A robot's turning column carries a lug that must be stopped if the control fails. Three identical absorbers stand side by side on each face of a fixed iron rib and are replaced after a crash.

- The blow is 700 J, shared by three: about 235 J each, once.
- The mean force must stay below 25 kN per absorber, to spare the rib.
- The lug's flat face arrives square. It must first touch 22 mm from the rib's face.
- The absorbers stand in a row at 19 mm pitch. At each place the rib has one M4 thread, 7.5 mm deep.
- There must be little rebound.
- The surroundings are dry, with some welding dust.
- 1800 are needed a year.

The absorber has to use up energy once and not return it, so I let metal fold. A rubber block would push the lug back. Mild steel S235 folds without cracking.

The part is a cup, 16 mm across and 22 mm high, bored to 12.5 mm. That leaves a ring of π/4 x (16² - 12.5²) = 78 mm². At roughly 255 N/mm² while folding it resists with about 20 kN, which is to be tested. 235 J then needs 12 mm of travel.

The M4 screw passes a 4.5 mm hole in the 2 mm floor, and its 4 mm head lies inside the bore. This leaves 22 - 2 - 4 = 16 mm before the lug meets the head. The 16 mm diameter leaves 3 mm between neighbours before the blow. Folding can use that up: 20 mm of wall pressed into 8 mm makes a ring of 78 x 20 / 8 = 195 mm² on average, which over the same bore is about 20 mm across. Neighbours may then touch and stiffen each other, so the force is to be tested on three cups in a row at 19 mm pitch, not on one alone.

The cup is turned from bar, and drilled and counterbored in the same chucking. It is blackened against rust.

The model, in build123d:

```python
"""Crush cup."""

import math
from build123d import *

CLEAR = {3: 3.4, 4: 4.5, 5: 5.5, 6: 6.6, 8: 9, 10: 11, 16: 18}


def oblong(u0, u1, v0, v1, r=0):
    return [(u0, v0, r), (u1, v0, r), (u1, v1, r), (u0, v1, r)]


CUP_D = 16
CUP_BORE = 12.5
CUP_H = 22
CUP_FLOOR = 2


def point(axis, at, level):
    """The point at level along the axis; at gives its other two coordinates in the order x, y, z."""
    xyz = list(at[:2])
    xyz.insert("XYZ".index(axis[-1]), level)
    return Vector(*xyz)


def outward(side):
    return point(side, (0, 0), -1 if side[0] == "-" else 1)


def facing(side, level, at=(0, 0)):
    """A place whose z looks toward that side."""
    return Location(Plane(point(side, at, level), x_dir=(0, 1, 0) if side[-1] == "X" else (1, 0, 0), z_dir=outward(side)))


def outline(corners, place, inset=0):
    """A face bounded by lines and corner arcs, moved inward by inset; place puts (u, v) into space."""
    points = [Vector(c[0], c[1]) for c in corners]
    sense = math.copysign(1, sum(a.cross(b).Z for a, b in zip(points, points[1:] + points[:1])))
    bends = []
    for k, p in enumerate(points):
        come, go = (p - points[k - 1]).normalized(), (points[(k + 1) % len(points)] - p).normalized()
        turn = math.atan2(come.cross(go).Z, come.dot(go))
        p += Vector(0, 0, sense).cross(come + go) * (inset / (1 + come.dot(go)))
        r = corners[k][2] if len(corners[k]) > 2 else 0
        if r:
            r = max(r - math.copysign(1, turn * sense) * inset, r / 4)
            leg = r * math.tan(abs(turn) / 2)
            bends.append([p - come * leg, p + (go - come).normalized() * (math.hypot(r, leg) - r), p + go * leg])
        else:
            bends.append([p])
    bends = [[place((p.X, p.Y)) for p in bend] for bend in bends]
    edges = []
    for bend, after in zip(bends, bends[1:] + bends[:1]):
        if len(bend) > 1:
            edges.append(Edge.make_three_point_arc(*bend))
        if (after[0] - bend[-1]).length > 1e-6:
            edges.append(Edge.make_line(bend[-1], after[0]))
    return Face(Wire(edges))


def spin(axis, section, at=(0, 0), mode=Mode.ADD):
    """Revolves a half section about the axis through at."""
    face = outline(section, lambda p: point(axis, (at[0], at[1] + p[0]), p[1]))
    return revolve(face, Axis(point(axis, at, 0), outward(axis[-1])), mode=mode)


def rod(axis, d, start, end, points=((0, 0),), mode=Mode.ADD):
    """Cylinders along the axis."""
    discs = [Face(Wire.make_circle(d / 2, Plane(facing(axis[-1], min(start, end), p)))) for p in points]
    return extrude(discs, abs(end - start), dir=outward(axis[-1]), mode=mode)


def bore(axis, d, start, end, points=((0, 0),)):
    return rod(axis, d, start, end, points, Mode.SUBTRACT)


def sleeve(inner, outer, start, end, mode=Mode.ADD):
    return spin("Z", oblong(inner / 2, outer / 2, start, end), mode=mode)


with BuildPart() as cup:
    sleeve(CLEAR[4], CUP_D, 0, CUP_H)
    bore("Z", CUP_BORE, CUP_FLOOR, CUP_H)

result = cup.part
```
